Three conveyor chains must run in step from one gearmotor. With the middle sprocket as datum, the sprockets sit at 0 and ±565 mm, with 35 mm bores and 10 x 8 x 40 mm keys centred 8 mm to the plus side; flange bearings of the same bore reach from -599 to -643, 34 to 78 and 599 to 643 mm. The motor's hollow shaft, also 35 mm, begins at -825 mm, takes a 70 mm key of the same section centred at -875 mm, and is drawn up by an M10 screw against the shaft's end at -920 mm. Torque is 147 Nm, and 250 Nm at the start. The chains share it equally and pull upward on pitch circles of 86.4 mm. The motor weighs 17.6 kg, with its middle near -880 mm, and is kept from turning by an arm that bears 150 mm from the axis, at -820 mm. Sprockets and bearings are already in their frames when the shaft goes in endways, so the keys must be laid in from each sprocket's side without a bearing, and from outside the frame, whose plates stand 30 to 34 mm to each side of the sprocket and have 50 mm holes for the shaft. 60 a year.

Because the shaft is pushed through everything, it can have no shoulder. I take ground C45 bar of 35 mm, which fits all the bores as bought, and saw it to 1,575 mm, from -920 to +655 mm. Left sharp from the saw, its ends would catch in the bores and score them, so each has a chamfer of 1 mm x 45°.

The keys decide the rest. Each sprocket keyway is 110 mm long for a 40 mm key: it runs on by 70 mm on the side without a bearing, where the key is laid in and slid under the hub. The motor's keyway is just 70 mm long, since it lies open until the motor goes on.

All four keyways are 10 mm wide and 5 mm deep, and are milled in one line, so the three sprockets stand in step. Even counted as a 30 mm core under the keyways, the shaft sees 16 x 250 Nm / (π x 30³) = 47 MPa of shear at the start.

Bending is harder on it. The motor's arm pushes with 250 Nm / 0.15 m = 1,667 N, 202 mm outside the first bearing's balls at -618 mm: 337 Nm. The motor's 173 N at 262 mm add 45 Nm, and the nearest chain's 1,930 N at 53 mm at most 102 Nm. Those 484 Nm make 32 x 484 Nm / (π x 30³) = 183 MPa on the same core, and with the shear √(183² + 3 x 47²) = 200 MPa. C45 yields at 305 MPa or more, so it bears the start, which lasts only part of a turn.

In running, the bending reverses with every turn and could tire the shaft. At 147 Nm the same three loads make 198 + 45 + 60 = 303 Nm, or 32 x 303 Nm / (π x 35³) = 72 MPa on the full bar. A keyway's notch raises that up to 2.5 times, to 180 MPa. C45 bears about 250 MPa of reversing bending for good, so 35 mm is enough.

The motor end has a blind M10 thread, 22 mm deep.

CAD program (build123d, mm):

```python
"""Deck shaft."""

import math
from collections import namedtuple
from functools import cache
from build123d import *

Key = namedtuple("Key", "w h length depth hub")  # DIN 6885 A, with the depths of its ways in shaft and hub
SPROCKET_KEY, DECK_KEY = Key(10, 8, 40, 5, 3.3), Key(10, 8, 70, 5, 3.3)
STRAND_X = (-565, 0, 565)
SHAFT_D = 35
SHAFT_TAIL = -920
SHAFT_NOSE = 655
END_CHAMFER = 1  # leads each sawn end into the bores
KEY_RUN = 70
STRAND_OUTWARD = (-1, 1, 1)  # the side of each strand that carries its flange bearing
GEARBOX_X = -825
RETAINER_D = 10
RETAINER_THREAD = 22
X = Vector(1, 0, 0)
Z = Vector(0, 0, 1)
UP = (Align.CENTER, Align.CENTER, Align.MIN)
CUT = Mode.SUBTRACT
COARSE = {3: 0.5, 4: 0.7, 5: 0.8, 6: 1, 8: 1.25, 10: 1.5, 12: 1.75, 16: 2}
CORE = {3: 2.5, 4: 3.3, 5: 4.2, 6: 5, 8: 6.8, 10: 8.5, 12: 10.2, 16: 14}
LEAD_IN = 0.5


def frame(origin, z_dir=Z, x_dir=None):
    """A place whose Z points along z_dir."""
    return Plane(origin=origin, x_dir=x_dir, z_dir=z_dir).location


def boss(start, along, d, length, mode=Mode.ADD):
    with Locations(frame(start, along)):
        Cylinder(d / 2, length, align=UP, mode=mode)


def turn(profile, origin=(0, 0, 0), along=Z, mode=Mode.ADD):
    """Revolves a closed profile of (radius, height) about an axis."""
    plane = Plane(origin=origin, z_dir=along)
    points = [plane.from_local_coords((r, 0, z)) for r, z in profile]
    revolve(Face(Wire.make_polygon(points)), Axis(origin, along), mode=mode)


def keyway(key, shaft_d, centre, length):
    """A round-ended way in a shaft along Z, open toward +X."""
    with BuildSketch(Plane((shaft_d / 2 - key.depth, 0, centre), Z, X)) as sketch:
        SlotOverall(length, key.w)
    extrude(sketch.sketch, key.h, mode=CUT)


Drilling = namedtuple("Drilling", "at along d depth thread ream sink blind", defaults=(0, False, 0, False))


def blind_tapped(at, along, d, thread):
    return Drilling(at, along, d, thread + 3 * COARSE[d], thread=thread, sink=d + 2 * LEAD_IN, blind=True)


def drill(holes):
    for hole in holes:
        r, low = hole.d / 2, (CORE[hole.d] if hole.thread else hole.d) / 2
        mouth = [(hole.sink / 2, -1), (hole.sink / 2, 0), (r, hole.sink / 2 - r)] if hole.sink else [(r, -1)]
        if not hole.blind:
            floor = [(r, hole.depth + 1), (0, hole.depth + 1)]
        else:
            step = [(r, hole.thread), (low, hole.thread)] if hole.thread else []
            floor = [*step, (low, hole.depth), (0, hole.depth + low / math.tan(math.radians(59)))]
        turn([(0, -1), *mouth, *floor], hole.at, hole.along, CUT)


DECK_KEY_X = GEARBOX_X - 50
SPROCKET_KEY_AT = 8
SHAFT_END_HOLE = blind_tapped((0, 0, SHAFT_TAIL), Z, RETAINER_D, RETAINER_THREAD)
SHAFT_KEYWAYS = [(DECK_KEY_X, DECK_KEY.length), *[(x + SPROCKET_KEY_AT - s * KEY_RUN / 2, SPROCKET_KEY.length + KEY_RUN) for x, s in zip(STRAND_X, STRAND_OUTWARD)]]


@cache
def make_deck_shaft():
    with BuildPart() as shaft:
        boss((0, 0, SHAFT_TAIL), Z, SHAFT_D, SHAFT_NOSE - SHAFT_TAIL)
        chamfer(shaft.faces().filter_by(Axis.Z).edges(), END_CHAMFER)
        for centre, length in SHAFT_KEYWAYS:
            keyway(SPROCKET_KEY, SHAFT_D, centre, length)
        drill([SHAFT_END_HOLE])
    return shaft.part


result = make_deck_shaft()
```
